Background: a machined steel plate is screwed onto the four legs of a welded stand. After welding, the legs' heads differ in height. This part fills the gap at each leg, so that the screws don't bend the plate.

Requirements:
- Gap to fill: nominally 1.5 mm, somewhat more or less from leg to leg.
- Below: a flat steel head, 100 x 100 mm, with two M12 threads, 24 mm either side of its centre.
- Above: the plate, with 13.5 mm holes over these threads.
- It must not show beyond the leg's head.
- Pressure: two M12 screws, about 30 kN each, and up to 7.3 kN from the machine.
- Damp hall; the joint is not painted inside.
- 1,200 a year.

The gap is small and flat, so a piece of sheet fills it. I take 1.52 mm stainless 304: it lies bare in a damp joint, where rust would lift the plate. Laser cutting gives the outline and both holes at once. A leg that is off the nominal height gets the same outline in another gauge, but that alone is too coarse: the neighbouring gauges are 1.22 and 1.90 mm, so up to 0.19 mm could stay open, and the screws would bend the plate by that much. Stainless foils of 0.05 and 0.1 mm, cut to the same outline, make up the rest. The plate is first laid loose on a 1.52 mm sheet at each leg. What still stays open at a leg is measured with feelers, and foils, or a thicker sheet with foils, fill it to within 0.05 mm before the screws are tightened.

The shim is 80 x 50 mm with 8 mm corners, so it stays at least 10 mm inside the head's edge. Two 13.5 mm holes, 48 mm apart, match those above. Both screws pass through it, so it can't creep out, and 9 mm of metal remains beyond each hole.

About 3,660 mm² is left to bear. Two screws and the machine press with 67 kN: 67,000 / 3,660 = 18 MPa, far below yield.

CAD program (FreeCAD, mm):

```python
"""Seat shim."""

import FreeCAD as App
import Part
from FreeCAD import Vector

TUBE_R = 8
SEAT_SHIM_T, SEAT_SHIM = 1.52, (80, 50)
LEG_CAP_TAPS = [(-24, 0), (24, 0)]
TOP_BOLTS_D = 13.5

length, width = SEAT_SHIM
thickness = SEAT_SHIM_T

blank = Part.makeBox(length, width, thickness, Vector(-length / 2, -width / 2, 0))
corners = [e for e in blank.Edges if e.BoundBox.ZLength > thickness / 2]
blank = blank.makeFillet(TUBE_R, corners)

openings = [Part.makeCylinder(TOP_BOLTS_D / 2, thickness + 2, Vector(x, y, -1)) for x, y in LEG_CAP_TAPS]

result = blank.cut(openings)
Part.show(result)
```
